Job: hold a 60 mm servo in line with a ball screw, and close that end of the module. Measure x inward from the motor's face, y from the screw axis, z from the module's underside; the axis is at z 46.

The motor has a 50 mm pilot and four M5 screws on a 70 circle, at 45°. It gives 1.27 N m, 3.8 at peak.

The base (94 wide, 51 high) and cover (80 wide, crown z 79) end at x 10. The base offers a seat at z 10 between shoulders 63 apart, with M5 screws from below at x 17.5, y ±24. The cover has M4 threads at y ±17.5, z 72, and inside it is free up to z 68. A coupling 30 across turns from x 14 on. A key from above must reach its screw at x 19, y 10. Nuts in the base's slots must not slide out. Yearly need: 1,200.

Alignment decides this piece. The motor's pilot must be true to the base's seat, so one solid part carries both, milled from 6061-T6 plate with boss, outline and bore cut in one set-up.

The plate is 10 thick and stands 0.5 mm beyond the cover. Its foot is at z 1, clear of the machine's face yet low enough to shut the nut slots. A boss runs in to x 24, 62.9 wide, so it has 0.05 mm at each shoulder. It stands on the seat and takes two M5 screws from below.

The pilot bore is 50, 13.5 deep, and opens to 53 behind, well clear of the coupling. The boss stops at z 64, below the top of that bore, so it is open upward and the key can reach the clamp screw.

Two M4 screws hold the cover. Their heads sink 4.5 deep, under the motor's flange. At peak torque each motor screw sees only 3.8 / (4 × 0.035) = 27 N.

CAD program (FreeCAD, mm):

```python
"""Motor plate."""

import FreeCAD as App
import Part
from FreeCAD import Vector
from math import cos, radians, sin

PITCH = {3: 0.5, 4: 0.7, 5: 0.8, 6: 1}
CLEARANCE = {3: 3.4, 4: 4.5, 5: 5.5}
RUN_OUT = 3  # pitches drilled beyond a blind thread
EDGE = 0.4  # chamfer on edges and hole mouths
LEAD_IN = 0.5  # chamfer on seats and pilots
WIDTH = 94
AXIS_Z = 46
PLATE_T = 10
SEAT_Z = 10  # milled seat of rails, bearing blocks and motor plate
RAIL_Y = 24
RAIL_W = 15
SHOULDER_Y = RAIL_Y + RAIL_W / 2
COVER_W = 80
COVER_CROWN_Z = 79
COVER_EAVE_Z = 76
PORT_Y, PORT_Z = 17.5, 72  # screw ports for the end plates
PLATE_FOOT_Z, PLATE_HIP_Z, PLATE_WAIST_Z = 1, 49.5, 55.5
PLATE_PROUD = 0.5  # beyond the cover
PLATE_RADII = dict(foot=1.5, hip=4, waist=6, eave=3)
PLATE_BORE_D, PLATE_BORE_DEPTH = 7.5, 4.5  # counterbores of the M4 screws
MOTOR_PILOT_D, MOTOR_PCD = 50, 70  # 60 mm servo flange: pilot 50 H7, 4 x M5
MOTOR_PILOT_L = 13.5
MOTOR_RELIEF_D = 53
MOTOR_BOSS_X, MOTOR_BOSS_Z = 24, 64
MOTOR_FOOT_X = 17.5
BLOCK_W = 2 * SHOULDER_Y - 0.1  # between the base's shoulders
BLOCK_R = 1
FOOT_THREAD = 13
SIDES = (-1, 1)
TO_TAIL, TO_MOTOR, UP = Vector(1, 0, 0), Vector(-1, 0, 0), Vector(0, 0, 1)


def bolt_circle(diameter, angles=(45, 135, 225, 315), height=AXIS_Z):
    """(y, z) of holes round the screw's axis."""
    return [(diameter / 2 * cos(radians(a)), height + diameter / 2 * sin(radians(a))) for a in angles]


def pair(y, z):
    return [(side * y, z) for side in SIDES]


MOTOR_HOLES = bolt_circle(MOTOR_PCD)
PORTS = pair(PORT_Y, PORT_Z)


def drilled(point, way, diameter, depth, mouth=0):
    """Tools for a hole that starts at the point and runs that way."""
    tools = [Part.makeCylinder(diameter / 2, depth, point, way)]
    if mouth:
        tools.append(Part.makeCone(diameter / 2 + mouth, diameter / 2, mouth, point, way))
    return tools


def tapped(point, way, size, depth, mouth=EDGE):
    return (drilled(point, way, size - PITCH[size], depth + RUN_OUT * PITCH[size])
            + drilled(point, way, size, depth, mouth))


def symmetric_prism(x, length, corners, crown=None):
    """A section from the corners (y, z, radius) of its right half, bottom to top; closed by an arc through the crown, if it has one.

    It is extruded along X from x."""
    right = [Vector(x, y, z) for y, z, _ in corners]
    left = [Vector(x, -y, z) for y, z, _ in reversed(corners)]
    if crown:
        top = Part.Arc(right[-1], Vector(x, 0, crown), left[0]).toShape()
    else:
        top = Part.LineSegment(right[-1], left[0]).toShape()
    outline = Part.Wire(Part.makePolygon(left + right).Edges + [top])
    prism = Part.Face(outline).extrude(Vector(length, 0, 0))
    for y, z, radius in corners:
        if radius:
            prism = prism.makeFillet(radius, [e for e in prism.Edges
                                              if abs(abs(e.CenterOfMass.y) - y) + abs(e.CenterOfMass.z - z) < 0.01])
    return prism


def plate_body():
    side, upper, r = WIDTH / 2, COVER_W / 2 + PLATE_PROUD, PLATE_RADII
    body = symmetric_prism(0, PLATE_T,
                           [(side, PLATE_FOOT_Z, r["foot"]), (side, PLATE_HIP_Z, r["hip"]), (upper, PLATE_WAIST_Z, r["waist"]),
                            (upper, COVER_EAVE_Z + PLATE_PROUD, r["eave"])], COVER_CROWN_Z + PLATE_PROUD)
    return body.makeChamfer(EDGE, [e for e in body.Edges if abs(e.CenterOfMass.x - PLATE_T / 2) > PLATE_T / 2 - 0.01])


def block_body(top):
    """What stands on the base's seat, between its shoulders."""
    body = symmetric_prism(PLATE_T, MOTOR_BOSS_X - PLATE_T,
                           [(BLOCK_W / 2, SEAT_Z, BLOCK_R), (BLOCK_W / 2, top, BLOCK_R)])
    return body.makeChamfer(LEAD_IN, [e for e in body.Edges if e.CenterOfMass.x > MOTOR_BOSS_X - 0.01])


plate = plate_body().fuse(block_body(MOTOR_BOSS_Z)).removeSplitter()

holes = drilled(Vector(0, 0, AXIS_Z), TO_TAIL, MOTOR_PILOT_D, MOTOR_PILOT_L, LEAD_IN)
holes += drilled(Vector(MOTOR_BOSS_X, 0, AXIS_Z), TO_MOTOR, MOTOR_RELIEF_D, MOTOR_BOSS_X - MOTOR_PILOT_L)
for y, z in MOTOR_HOLES:
    holes += tapped(Vector(0, y, z), TO_TAIL, 5, PLATE_T)
for y, z in PORTS:
    holes += drilled(Vector(0, y, z), TO_TAIL, CLEARANCE[4], PLATE_T)
    holes += drilled(Vector(0, y, z), TO_TAIL, PLATE_BORE_D, PLATE_BORE_DEPTH, EDGE)
for s in SIDES:
    holes += tapped(Vector(MOTOR_FOOT_X, s * RAIL_Y, SEAT_Z), UP, 5, FOOT_THREAD)
for hole in holes:
    plate = plate.cut(hole)

result = plate.removeSplitter()
Part.show(result)
```
